- Closes the open side of a worm gear case on a shear, keeping grease in and scale dust out. It comes off for access to the bearings' locking screws.
- Datum: middle of the case's open face, which is 280 mm long and 285 mm high.
- The case's rim is 20 mm wide at front and rear, and 10 mm at top and bottom.
- Four M6 threads, 12 mm deep, lie 130 mm to the front and rear and 117.5 mm above and below the datum.
- A shaft ends 0.5 mm inside the face, 18 mm to the rear and 31.5 mm up.
- Worm and wheel mesh 18 mm to the rear and 48.5 mm below the datum. Grease must be fed there through an M10 × 1 nipple with 5.5 mm of thread.
- No load but handling.
- One per machine, 60 a year.

With the shaft's end only 0.5 mm behind the case's face, the cover has to be flat opposite it. A plain plate does this: S235, laser-cut to the case's outline of 280 × 285 mm, and painted.

I make it 6 mm thick because of the grease nipple. Its 5.5 mm of thread then finds full depth in the plate and doesn't stand out on the inside. A thin sheet would need a welded nut for it.

The nipple's hole is tapped M10 × 1 directly opposite the mesh, 18 mm to the rear and 48.5 mm below the middle. Fresh grease thus enters beside the teeth.

Four 6.6 mm holes match the threads in the case's 20 mm end walls. M6 × 16 screws reach 10 mm into them.

The part in CadQuery (millimetres):

```python
"""Case cover.

The origin is the middle of the inner face, which lies on the case; x runs to the rear, y down and z outward.
"""

import cadquery as cq

SIDES = (-1, 1)  # both ways from the middle
HOUSING_FRONT = -215
ROLLER_Z = (1040, 1552)
SHAFT_Y = -57
SHAFT_Z = ROLLER_Z[1]
MODULE = 4
TEETH = 40
WORM_D = 40
WORM_Z = SHAFT_Z - (MODULE * TEETH + WORM_D) / 2
CASE_Y = (HOUSING_FRONT, 65)
CASE_Z = (1378, 1663)
CASE_END_T = 20
CASE_COVER_T = 6
M10X1 = (10, 1)  # grease nipples


def corners(across, along):
    return [(i * across / 2, k * along / 2) for i in SIDES for k in SIDES]


def span(ends):
    return ends[1] - ends[0]


def middle(ends):
    return (ends[0] + ends[1]) / 2


CASE_SCREWS = corners(span(CASE_Y) - CASE_END_T, span(CASE_Z) - 50)
CASE_NIPPLE = (SHAFT_Y - middle(CASE_Y), middle(CASE_Z) - WORM_Z - WORM_D / 2)  # beside the mesh

result = (
    cq.Workplane("XY")
    .rect(span(CASE_Y), span(CASE_Z))
    .extrude(CASE_COVER_T)
    .pushPoints(CASE_SCREWS)
    .circle(6.6 / 2)
    .cutThruAll()
    .pushPoints([CASE_NIPPLE])
    .circle(M10X1[0] / 2)
    .cutThruAll()
)
```
